- Clamps a conductor against the back of a fixed contact tail, 8 mm wide and 0.8 mm thick, in a fuse holder.
- An M5 screw stands on the front of the tail and turns in place. The cage climbs it and draws the conductor up. Torque up to 2 N m.
- Conductors: a 3.2 mm ferrule; a flat pin 1.5 mm thick and up to 10 mm wide; or such a pin with a 2.5 mm lug behind it.
- The case keeps the cage from turning. It is 14.6 mm wide inside and leaves 8.6 mm along the conductor.
- The cage carries no current. Air up to about 65 °C, some damp.
- 240,000 a year.

This is a nut and a clamp in one, made in large numbers, so I fold it from steel strip, 8 mm wide and 1.5 mm thick, instead of machining it.

The throat is 10.5 mm wide for the 10 mm pin. It is 7.5 mm high: tail, pin and lug take 4.8 mm, and 2.7 mm remains for opening. One layer of strip would hold under two turns of M5 thread. The two ends therefore lap over each other in front and are tapped together, which gives 3 mm, nearly four turns. The screw through both laps also locks the ring shut, without a weld.

Outside it measures 13.5 mm, so it slides in the case but cannot turn. The strip is 22MnB5, soft-annealed so that it folds round a 0.8 mm radius. Once folded and tapped, the cage is quenched and tempered right through to a yield of about 900 MPa, for the thread and the floor, then zinc plated. The floor is the weak place: a thin ferrule loads it in the middle of its span, and at 2 N m the screw pulls with about 2 kN. In plain DC01, which yields at 280 MPa, the floor would fold at 8 × 4.5 mm³ × 280 MPa / 10.5 mm = 960 N, and a thin, brittle case can't be trusted with the rest. At 900 MPa the same floor carries about 3.1 kN. It still has to be tested at full torque.

The part in build123d (millimetres):

```python
"""Terminal cage, of 22MnB5 strip: folded and tapped soft, then quenched and tempered right through to a yield of 900 MPa, and zinc plated."""

from build123d import *

CAGE_L, CAGE_T, CAGE_R, THROAT_H, THROAT_W = 8, 1.5, 0.8, 7.5, 10.5
CAGE_H = THROAT_H + 3 * CAGE_T + 0.05


def strip(points, thick, radius):
    """The section of a bent strip, from the corners of its middle line."""
    with BuildSketch() as section:
        with BuildLine():
            FilletPolyline(*points, radius=radius + thick / 2)
        trace(line_width=thick)
    return section.sketch


def cage_line():
    side, end, floor, roof = (THROAT_W + CAGE_T) / 2, THROAT_W / 2 - CAGE_R - 0.05, CAGE_T / 2, THROAT_H + 1.5 * CAGE_T
    return [(roof, end), (roof, -side), (floor, -side), (floor, side), (CAGE_H - CAGE_T / 2, side), (CAGE_H - CAGE_T / 2, -end)]


OUTWARD = Rot(-90, 0, 0)

with BuildPart() as cage:  # folded, and tapped through both laps; its screw bears on the contact tail and draws the cage's floor up against the conductor
    with BuildSketch(Plane.YZ):
        add(strip(cage_line(), CAGE_T, CAGE_R))
    extrude(amount=CAGE_L / 2, both=True)
    with Locations(Pos(0, CAGE_H) * OUTWARD):
        Hole(2.5, CAGE_H / 2)

result = cage.part
```
